This part sits on a gearmotor and makes an animated neck nod, by a rod.

- Motor shaft: 14 mm, with a seat 11.5 mm long that ends in a shoulder, and a 5 mm key to DIN 6885.
- The rod's ball joint turns on an M10 bolt that screws into this part.
- At its other end the rod works on a 77 mm arm. The neck should nod through 24°, and must not be able to go further however long the motor runs.
- Worst torque at the shaft: 36 N m, at rest, with a visitor leaning on the head.
- The load on the rod changes through every turn, at 15 rpm, so any play would knock.
- It must come off for service.
- 40 a year.

To swing a 77 mm arm by 12° each way takes a throw of 77 × sin 12° = 16 mm. At that throw only 4 mm of steel is left between the 14 mm bore and the M10 hole, so I put the keyway at right angles to the bolt, where the wall behind it is 5.7 mm.

The key carries the torque: 36 N m at a 7 mm radius is 5.1 kN, or about 230 MPa on the keyway's side. S355 stands that, S235 hardly. A key alone would work loose under a changing load. So the heel is slit 1.5 mm wide, and an M6 screw across it, 5.5 mm from the bore, clamps the crank on the shaft. Loosened, it lets the crank slide off.

The blank is 12 mm plate, 46 × 30 mm, cut by laser. The bore is reamed, the bolt's hole tapped, the keyway broached and the slit milled.

CAD program (FreeCAD, mm):

```python
"""Pitch crank. Keyed to its shaft, and clamped on it."""

import math
import FreeCAD as App
import Part
from FreeCAD import Vector

MOTOR_SHAFTS = {60: (14, 5, 2.3), 100: (18, 6, 2.8)}  # diameter, its key to DIN 6885, depth of the crank's keyway
CRANK_T = 12
CRANK_RIM = 8
CRANK_SLIT = 1.5
PINCH, PINCH_HOLE = 5.5, 6.6  # an M6 screw, so far from the bore, draws the slit shut
CRANKS = {"Pitch crank": (16, 60), "Crank": (21, 60), "Heavy crank": (21, 100), "Long crank": (28, 100)}  # throw, and the watts of its motor


def polar(r, angle):
    return r * math.cos(math.radians(angle)), r * math.sin(math.radians(angle))


def belt(circles):
    """A face whose outline runs anticlockwise round circles (x, y, r): r < 0 is a hollow corner, r = 0 a sharp one."""
    turns = [math.degrees(math.atan2(b[1] - a[1], b[0] - a[0]) - math.acos((a[2] - b[2]) / math.dist(a[:2], b[:2]))) for a, b in zip(circles, circles[1:] + circles[:1])]

    def on(circle, angle):
        x, y, r = circle
        return Vector(x, y, 0) + Vector(*polar(r, angle), 0)

    edges = []
    for k, c in enumerate(circles):
        sweep = (turns[k] - turns[k - 1]) % 360 - 360 * (c[2] < 0)
        if c[2]:
            edges.append(Part.Arc(on(c, turns[k - 1]), on(c, turns[k - 1] + sweep / 2), on(c, turns[k])).toShape())
        edges.append(Part.LineSegment(on(c, turns[k]), on(circles[(k + 1) % len(circles)], turns[k])).toShape())
    return Part.Face(Part.Wire(edges))


def crank_blank(crank):
    """A crank's plate, with its bore and the hole for its pin."""
    throw, watts = CRANKS[crank]
    d = MOTOR_SHAFTS[watts][0]
    half, heel = d / 2 + CRANK_RIM, d / 2 + PINCH + 6.5
    outline = belt([(throw, 0, 11), (2, half - 6, 6), (2 - heel, half - 2, 2), (2 - heel, 2 - half, 2), (2, 6 - half, 6)])
    blank = outline.extrude(Vector(0, 0, CRANK_T))
    bore = Part.makeCylinder(d / 2, CRANK_T)
    pin_hole = Part.makeCylinder(10 / 2, CRANK_T, Vector(throw, 0, 0))
    return blank.cut(bore).cut(pin_hole)


def pinch_seat(crank):
    """Where the screw across a crank's slit bears."""
    d = MOTOR_SHAFTS[CRANKS[crank][1]][0]
    return Vector(-d / 2 - PINCH, d / 2 + CRANK_RIM, CRANK_T / 2)


DOWN = Vector(0, -1, 0)
crank = "Pitch crank"

d, key, depth = MOTOR_SHAFTS[CRANKS[crank][1]]
piece = crank_blank(crank)
piece = piece.cut(Part.makeBox(key, d / 2 + depth, CRANK_T, Vector(-key / 2, 0, 0)))
piece = piece.cut(Part.makeBox(2 * d, CRANK_SLIT, CRANK_T, Vector(-2 * d, -CRANK_SLIT / 2, 0)))
seat = pinch_seat(crank)
piece = piece.cut(Part.makeCylinder(PINCH_HOLE / 2, d / 2 + CRANK_RIM, seat, DOWN))
piece = piece.cut(Part.makeCylinder(3, d + 2 * CRANK_RIM, seat, DOWN))

result = piece.removeSplitter()
Part.show(result)
```
